- Forms the roof of a diaphragm pump's chamber and holds its two valves.
- Datum: axis, and joint with the aluminium adapter below, 116 mm across.
- Adapter: recess of 95 mm. The diaphragm's rim is pressed 2 mm below the joint, outside 86 mm.
- Diaphragm: its 52 mm crown rises 4 mm above that level; 0.15 mm must stay free.
- Head plate above: two plugs, 16.3 × 4 mm, at (0, ±16); a 3 mm pin at (-32, 0).
- Valves under the plugs: rims 16 mm outside, 12 mm inside, 2.8 mm thick, to be squeezed about 18%; flaps 8 × 0.8 mm. The inlet flap, at y = -16, opens downward by 2.5 mm. The outlet flap seats on this plate.
- Twelve M4 rim screws pass on a 103 mm circle. Three M4 screws, 16 mm apart on a line 10° from x, pull upward with 210 N each.
- Acid and solvent vapours, 1 bar gauge, long warm runs.
- 4,000 a year.

The plate meets warm acid and solvent vapours, so it is PTFE, turned and milled from rod. PTFE creeps and grows with heat, which decides much of the shape.

- **Roof:** flat over the crown at 4.15 mm above the clamped rim, then an arc down to 86 mm, so little gas stays behind.
- **Spigot, 94.4 mm:** 0.6 mm of play in the recess takes about 55 K of growth.
- **Valve recesses, 6.3 mm deep:** below the 4 mm plugs they leave 2.3 mm for each 2.8 mm rim. They bring the valves close to the chamber, which keeps dead space low.
- **Inlet:** a pocket 1 mm deeper gives the lift, 2.3 − 0.8 + 1 = 2.5 mm. Six 2.5 mm holes surround the flap, so gas still passes when it is blown flat.
- **Outlet:** a 5 mm bore under the 8 mm flap.
- **Centre screws:** M10 × 1 holes take steel inserts, 6 mm long. 210/(π × 10 × 6) = 1.1 MPa on the PTFE; an M4 thread of that length would put 2.8 MPa on it.

The plate is 12 mm thick, which leaves 1.85 mm under the insert holes.

The part in FreeCAD (millimetres):

```python
"""Intermediate plate."""

import math

import FreeCAD as App
import Part
from FreeCAD import Vector


def polar(radius, angle):
    return Vector(radius * math.cos(math.radians(angle)), radius * math.sin(math.radians(angle)), 0)


M4_CLEAR = 4.5
HEAD_D = 116
EDGE = 0.3
MID_H = 12
RIM_SCREWS = [polar(51.5, k * 30) for k in range(12)]
ROW_PITCH, ROW_ANGLE = 16, 10
INSERT_D = 10
INSERT_PITCH = 1
INSERT_THREAD = 6.5
INSERT_HOLE = 8
ROW_SCREWS = [polar(k * ROW_PITCH, ROW_ANGLE) for k in (-1, 0, 1)]
PIN_AT, PIN_D, PIN_L, PIN_PRESS = Vector(-32, 0, 0), 3, 12, 0.1
CHAMBER_D = 86
CROWN_D = 52
BLEND_R = 3
SPIGOT_D = 94.4
SPIGOT_H = 2
THROW, TOP_CLEARANCE = 4, 0.15  # 30.5 cm3 swept and 1.1 dead in each head: 43 l/min swept at 1400 rpm, and 28 to 1 a stage
ROOF_H = THROW + TOP_CLEARANCE
VALVE_Y = 16
VALVE_BORE = 12
RECESS_D, RECESS_H, SEAT_BORE = 16.5, 2.3, 5  # the valve's rim is squeezed 18%, with 150 N
PLUG_H = 4
POCKET_D, POCKET_H = 11, 1  # behind the inlet flap
INLET_EXIT_D = 2.5
INLET_EXITS = [Vector(0, -VALVE_Y, 0) + polar((VALVE_BORE - INLET_EXIT_D) / 2, k * 60) for k in range(6)]


def roof_line():
    """The chamber's roof, from the axis out: flat over the crown, an arc, and a blend into the land that clamps the diaphragm."""
    crown, bore = Vector(CROWN_D / 2, 0, ROOF_H - SPIGOT_H), Vector(CHAMBER_D / 2, 0, -SPIGOT_H)
    run, drop = bore.x - crown.x, crown.z - bore.z
    arc_r = (run**2 + drop**2) / (2 * drop)  # level at the crown, and through the bore's edge
    arc_centre = crown - Vector(0, 0, arc_r)
    blend_z = BLEND_R - SPIGOT_H
    angle = math.acos((blend_z - arc_centre.z) / (arc_r + BLEND_R))  # from the vertical, where the arc meets the blend

    def up(a):
        return Vector(math.sin(a), 0, math.cos(a))

    blend_centre = arc_centre + up(angle) * (arc_r + BLEND_R)
    arc_end = arc_centre + up(angle) * arc_r
    blend_end = blend_centre - up(0) * BLEND_R
    return [
        Part.LineSegment(Vector(0, 0, ROOF_H - SPIGOT_H), crown).toShape(),
        Part.Arc(crown, arc_centre + up(angle / 2) * arc_r, arc_end).toShape(),
        Part.Arc(arc_end, blend_centre - up(angle / 2) * BLEND_R, blend_end).toShape(),
        Part.LineSegment(blend_end, Vector(SPIGOT_D / 2 - EDGE, 0, -SPIGOT_H)).toShape(),
    ]


def hole(at, diameter, depth=2 * MID_H):
    """A hole's tool, down from the top face; right through unless a depth is given."""
    return Part.makeCylinder(diameter / 2, depth, at + Vector(0, 0, MID_H - depth))


r, spigot = HEAD_D / 2, SPIGOT_D / 2
outline = [(spigot - EDGE, -SPIGOT_H), (spigot, EDGE - SPIGOT_H), (spigot, 0), (r - EDGE, 0), (r, EDGE), (r, MID_H - EDGE), (r - EDGE, MID_H), (0, MID_H), (0, ROOF_H - SPIGOT_H)]
rim = Part.makePolygon([Vector(x, 0, z) for x, z in outline])
profile = Part.Face(Part.Wire(roof_line() + rim.Edges))
plate = profile.revolve(Vector(0, 0, 0), Vector(0, 0, 1), 360)

inlet, outlet = Vector(0, -VALVE_Y, 0), Vector(0, VALVE_Y, 0)
holes = [hole(at, M4_CLEAR) for at in RIM_SCREWS]
for at in ROW_SCREWS:
    holes.append(hole(at, INSERT_D, INSERT_THREAD))
    holes.append(hole(at, INSERT_D - INSERT_PITCH, INSERT_HOLE))
for at in (inlet, outlet):
    holes.append(hole(at, RECESS_D, PLUG_H + RECESS_H))
holes.append(hole(inlet, POCKET_D, PLUG_H + RECESS_H + POCKET_H))
holes += [hole(at, INLET_EXIT_D) for at in INLET_EXITS]
holes.append(hole(outlet, SEAT_BORE))
holes.append(hole(PIN_AT, PIN_D - PIN_PRESS, PIN_L / 2))
for tool in holes:
    plate = plate.cut(tool)

result = plate.removeSplitter()
Part.show(result)
```
